- The pin on which a spray blower is tilted by hand, 30 degrees each way. A separate screw clamps the angle, so this pin must never pinch.
- It passes, in order from its outer end: a fixed steel plate, 3 mm thick with a 20 mm hole; a plastic washer, 1 mm thick with a 20.3 mm hole; the blower's aluminium cage, 3 mm thick with a 12.3 mm hole; and an M12 thin nut, 6 mm high.
- The cage and pin turn together in the fixed plate.
- A limb that catches the outlet can pull along the pin with about 4 kN.
- Outer end: in view, exposed to rain and crop chemicals, with nothing nearby within 30 mm of the axis.
- Quantity: 240 a year.

The nut has to be tight while the blower still turns, so the pin gets a shoulder. Its 19.7 mm shank is 4.4 mm long, against 4 for plate and washer. The nut draws the cage onto the shoulder and leaves 0.4 mm of float.

It is turned from 304 stainless, which stands up to the chemicals at a joint that rubs. A head 50 mm across and 5 thick spreads the pull over the thin plate. The M12 end is 13 mm long, enough for cage and nut. Its thinnest section, the thread relief, is 9.5 mm across, so 4 kN gives 56 MPa.

Two 4 mm holes in the head, 34 mm apart, take a pin spanner that holds it while the nut is turned. They keep the head flat, with nothing for twigs to catch. The head is painted.

CAD program (CadQuery, mm):

```python
"""Aim pivot."""

import cadquery as cq

SIDES = (1, -1)
PITCH = {3: 0.5, 4: 0.7, 5: 0.8, 6: 1, 8: 1.25, 10: 1.5, 12: 1.75, 16: 2, 20: 2.5, 24: 2}
PIN_D = 20
CARRIER_T = 3
PIVOT_HEAD = 50
SHIM_T = 1


def turned(profile):
    """A body of revolution about Z through corners (diameter, z); a third number chamfers that corner."""
    points, corners = [cq.Vector(c[0] / 2, c[1]) for c in profile], []
    for k, (p, c) in enumerate(zip(points, profile)):
        near = [points[k - 1], points[(k + 1) % len(points)]]
        corners += [(p + (q - p).normalized() * c[2]).toTuple()[:2] for q in near] if len(c) > 2 else [(p.x, p.y)]
    return cq.Workplane("XZ").polyline(corners).close().revolve(360, (0, 0, 0), (0, 1, 0))


def shoulder_pin(d, grip, head, thread, thread_l, head_h=6):
    """Its origin lies under the head."""
    return turned([*reversed(threaded_end(-grip, -1, thread, thread_l)), (d, -grip, 0.4), (d, 0), (head, 0), (head, head_h, 0.6), (0, head_h)])


END_FLOAT = 0.4  # the nut clamps the cage onto the shoulder, and can't pinch plate and washer


def threaded_end(z, way, d, length):
    """The corners of a thread that leaves a shoulder at z, after a relief."""
    relief, core = 1.5 * PITCH[d], d - 1.4 * PITCH[d]
    return [(core, z), (core, z + way * relief), (d, z + way * relief), (d, z + way * length, 0.7 * PITCH[d]), (0, z + way * length)]


result = (
    shoulder_pin(PIN_D - 0.3, CARRIER_T + SHIM_T + END_FLOAT, PIVOT_HEAD, 12, 13, 5)
    .faces(">Z")
    .workplane(origin=(0, 0, 5))
    .pushPoints([(s * 17, 0) for s in SIDES])
    .hole(4, 5)  # for a pin spanner
)
```
